Behind the narrow panels at the rear corners of our washer are live heater heads, so these panels must stay shut until someone uses a tool. Design the seat that such a panel stands on and is screwed to. Two per machine, 24 a year.

Datum: the base rail's top, midway between two posts that stand 520 mm apart, at the posts' outer face.

- The panel is 1.5 mm sheet, flush with the posts, and weighs about 13 kg. Its face hangs down in front of the seat. Its top is tucked behind the machine's rim, with 25 mm of room to lift the panel.
- Its two folded side edges rest on the seat, 30 mm above the rail.
- A tooth on each edge hangs 4 mm lower, 28 to 40 mm behind the panel's face. The seat must stay in front of it.
- Two stainless M6 x 12 button screws pass through the panel 205 mm to each side of the middle, 18 mm above the rail.

Panels come off for service for years, in a wet hall.

The seat has three jobs: a ledge for the panel's edges, a catch for its teeth and a thread for two screws. A plain flat bar on edge does all three.

It is 30 mm high, which puts the ledge where the panel's side edges end. It is 8 mm thick and starts 1.5 mm behind the posts' face, so the panel lies flush against it. Its back is then 9.5 mm in, well ahead of the teeth at 28 mm. If the screws are out, the rim still holds the panel's top, and its lower edge can swing out only 18.5 mm until the teeth catch; it has to be lifted to come free.

Two M6 holes go right through, 410 mm apart and 18 mm up. The 8 mm gives eight turns of thread, so no loose nuts are needed behind the panel.

At 518 mm long the bar has 1 mm of play at each post. It is sawn from stainless 304 flat bar, drilled and tapped; the wet hall would rust plain steel threads. Stainless screws can gall in stainless threads, so they go in with anti-seize, each time the panel is refitted.

The bar is welded to the rail along its back, which leaves its front flat for the panel.

CAD program (build123d, mm):

```python
"""Corner seat. The origin is on the rail's top, midway between the posts, at the seat's front face: 1.5 mm behind the posts' outer face. y points into the machine."""

from build123d import *

WIDTH = 2400
OVERHANG = 25
BODY_Y = WIDTH / 2 - OVERHANG
RAIL = (80, 120, 3)
POST = 70
BASE_Z = 120
BASE_TOP = BASE_Z + RAIL[1]
CORNER_Y = BODY_Y - POST / 2
END_POST_Y = 550
POST_Y = (-CORNER_Y, END_POST_Y, CORNER_Y)
SEAT_BAR, SEAT_IN = (8, 30), 1
PANEL_SCREW_Z = 258
PANEL_SCREW_IN = 55
END_BAYS = [((a + b) / 2, b - a - POST) for a, b in zip(POST_Y, POST_Y[1:])]
SERVICE_OPEN, HEATER_OPEN = (w for _, w in END_BAYS)
CUT = Mode.SUBTRACT
FRONT = Plane.XZ  # x across, y up, normal toward the viewer


def spaced(count, pitch, middle=0):
    return [middle + (k - (count - 1) / 2) * pitch for k in range(count)]


def about(size, middle=0):
    return middle - size / 2, middle + size / 2


def block(x, y, z, mode=Mode.ADD):
    """A box between two values on each axis."""
    with Locations(tuple(sum(span) / 2 for span in (x, y, z))):
        Box(*(abs(b - a) for a, b in (x, y, z)), mode=mode)


def rounds(d, start, end, at=((0, 0),), plane=Plane.XY, mode=Mode.ADD):
    """Cylinders square to a plane."""
    with BuildSketch(plane.offset(start)) as circles:
        with Locations(*at):
            Circle(d / 2)
    extrude(circles.sketch, end - start, dir=plane.z_dir, mode=mode)


def holes(d, start, end, at=((0, 0),), plane=Plane.XY):
    if at:
        rounds(d, start, end, at, plane, CUT)


def panel_screws(opening):
    """Where the screws stand along a panel's lower edge."""
    count = 4 if opening > HEATER_OPEN else 2
    return spaced(count, round((opening - 2 * PANEL_SCREW_IN) / (count - 1)))


opening = HEATER_OPEN

with BuildPart() as part:
    block(about(opening - 2 * SEAT_IN), (0, SEAT_BAR[0]), (0, SEAT_BAR[1]))
    holes(6, -SEAT_BAR[0], 0, [(u, PANEL_SCREW_Z - BASE_TOP) for u in panel_screws(opening)], FRONT)

result = part.part
```
